A toy robot's small gearbox needs its second intermediate gear: it takes the drive from one pinion and hands it on, slower, to the next wheel.

Datum: the 4.4 mm boss face on which the gear rests, z along its axis.

- It turns freely on a fixed 2 mm steel pin, greased, at about 1,000 rpm.
- Driver: acetal pinion, 11 teeth, module 0.5, 20 degrees, shifted +0.4, 10.5 mm away, teeth from z = -0.6 to 1.8.
- Driven: acetal wheel, 32 teeth, module 0.5, shifted -0.4, on that same parallel axis, from z = 2.1 to 5.0.
- Another wheel passes below, with its top at z = -0.6.
- The next gear on the pin starts at z = 5.7 and may touch this one.
- Tips stay within 8.6 mm of the axis.
- With the robot's wheel held, the driver gives 12.5 mN m and this gear passes on 32 mN m.
- 60,000 a year.

The centre distance fixes the teeth. At module 0.5, 10.5 mm means 42 teeth in each mesh, so this gear has a 31-tooth wheel and a 10-tooth pinion. Both mates are acetal, so I mould it in nylon, PA6: unlike plastics wear less on each other.

The wheel is 1.3 mm wide, from z = 0.1 to 1.4, which leaves 0.7 mm to the wheels below and above it. With a wheel held it carries 12.5/2.75 = 4.5 N, and the pinion 32/2.5 = 12.8 N over 2.9 mm of its mate. Per width and module that is 7 and 9 MPa, so neither mesh is much weaker. The pinion is shifted out by 0.4 module against undercut, the wheel in by as much, and the roots are fully round.

The bore is 2.08 mm. A 3.8 mm collar on top and the hub below are the only thrust faces. Between hub and rim the underside is relieved by 0.2 mm, so gate marks there touch nothing.

The model, in CadQuery:

```python
"""Second gear. Heights are the gearbox's: the boss face, z = 0 in the brief, lies at z = 26 here."""

import math
import cadquery as cq

STAGES = ((0.3, 10, 48), (0.5, 11, 31), (0.5, 10, 32), (0.6, 10, 25))  # module, pinion, wheel
FIRST_CENTRES, CENTRES = [module * (pinion + wheel) / 2 for module, pinion, wheel in STAGES[:2]]
OUTPUT_X = -9
MIDDLE_X = OUTPUT_X + CENTRES
CAN_X = MIDDLE_X + FIRST_CENTRES
SHAFT_X = (CAN_X, MIDDLE_X, OUTPUT_X, MIDDLE_X, OUTPUT_X)  # rotor, three compound gears, output
FIRST_LEVEL, FACE_WIDTHS, WHEEL_GAP = 24.1, (1.3, 1.3, 2.9, 4.2), 0.7  # the gap is more than end float and rocking together
LEVELS = [(low, low + width) for k, width in enumerate(FACE_WIDTHS) for low in [FIRST_LEVEL + sum(FACE_WIDTHS[:k]) + k * WHEEL_GAP]]  # the faces of each stage's wheel
STACK_FLOAT = 0.05
PRESSURE_ANGLE = 20
SHIFT, PINION_ADDENDUM, ROOT_ROUND, BACKLASH = 0.4, 0.95, 0.55, 0.14  # in modules
COLLAR_D, COLLAR_H = 3.8, 0.25  # the thrust face on top of each pinion
RELIEF_D, RELIEF_RIM, WEB_T = 5.2, 0.9, (1.1, 1.1, 2.2)  # each wheel's underside is relieved between hub and rim; the gates lie there
PIN_BORE = 2.08


def at_z(z):
    return cq.Workplane("XY", origin=(0, 0, z))


def root_radius(stage, pinion):
    module, count = STAGES[stage][0], STAGES[stage][1 if pinion else 2]
    return module * (count / 2 + (SHIFT if pinion else -SHIFT) - 1.25)


def teeth(stage, pinion, z):
    """Involute outline, with fully round roots, of a stage's pinion (a tooth toward its mate) or wheel (a gap toward it)."""
    module, count = STAGES[stage][0], STAGES[stage][1 if pinion else 2]
    shift, alpha = SHIFT if pinion else -SHIFT, math.radians(PRESSURE_ANGLE)
    pitch_r = module * count / 2
    base_r, root_r = pitch_r * math.cos(alpha), root_radius(stage, pinion)
    tip_r = pitch_r + module * (shift + (PINION_ADDENDUM if pinion else 1))
    thick = module * (math.pi / 2 + 2 * shift * math.tan(alpha) - BACKLASH / 2)
    involute = lambda a: math.tan(a) - a
    half = lambda r: thick / (2 * pitch_r) + involute(alpha) - involute(math.acos(min(base_r / r, 1)))
    foot_r = root_r + module * ROOT_ROUND
    start_r, step = max(base_r, foot_r), 2 * math.pi / count
    toward = math.pi if (SHAFT_X[stage + 1] < SHAFT_X[stage]) == pinion else 0
    polar = lambda r, a: (r * math.cos(a), r * math.sin(a))
    spot = lambda r, way, a: polar(r, a + way * half(r))
    first = toward + (0 if pinion else step / 2)
    outline = at_z(z).moveTo(*spot(foot_r, -1, first))
    for k in range(count):
        middle = first + step * k
        if start_r > foot_r:
            outline = outline.lineTo(*spot(start_r, -1, middle))
        outline = (
            outline.threePointArc(spot((start_r + tip_r) / 2, -1, middle), spot(tip_r, -1, middle))
            .lineTo(*spot(tip_r, 1, middle))
            .threePointArc(spot((start_r + tip_r) / 2, 1, middle), spot(start_r, 1, middle))
        )
        if start_r > foot_r:
            outline = outline.lineTo(*spot(foot_r, 1, middle))
        outline = outline.threePointArc(polar(root_r, middle + step / 2), spot(foot_r, -1, middle + step))
    return outline.close()


stage = 1

low, high = LEVELS[stage]
top = LEVELS[stage + 2][0] - STACK_FLOAT if stage + 2 < len(LEVELS) else LEVELS[-1][1]

wheel = teeth(stage, False, low).extrude(high - low)
pinion = teeth(stage + 1, True, high).extrude(top - COLLAR_H - high)
collar = at_z(top - COLLAR_H).circle(COLLAR_D / 2).extrude(COLLAR_H)
relief = (
    at_z(low)
    .circle(root_radius(stage, False) - RELIEF_RIM)
    .circle(RELIEF_D / 2)
    .extrude(high - low - WEB_T[stage])
)
bore = at_z(low).circle(PIN_BORE / 2).extrude(top - low)

result = wheel.union(pinion).union(collar).cut(relief).cut(bore)
```
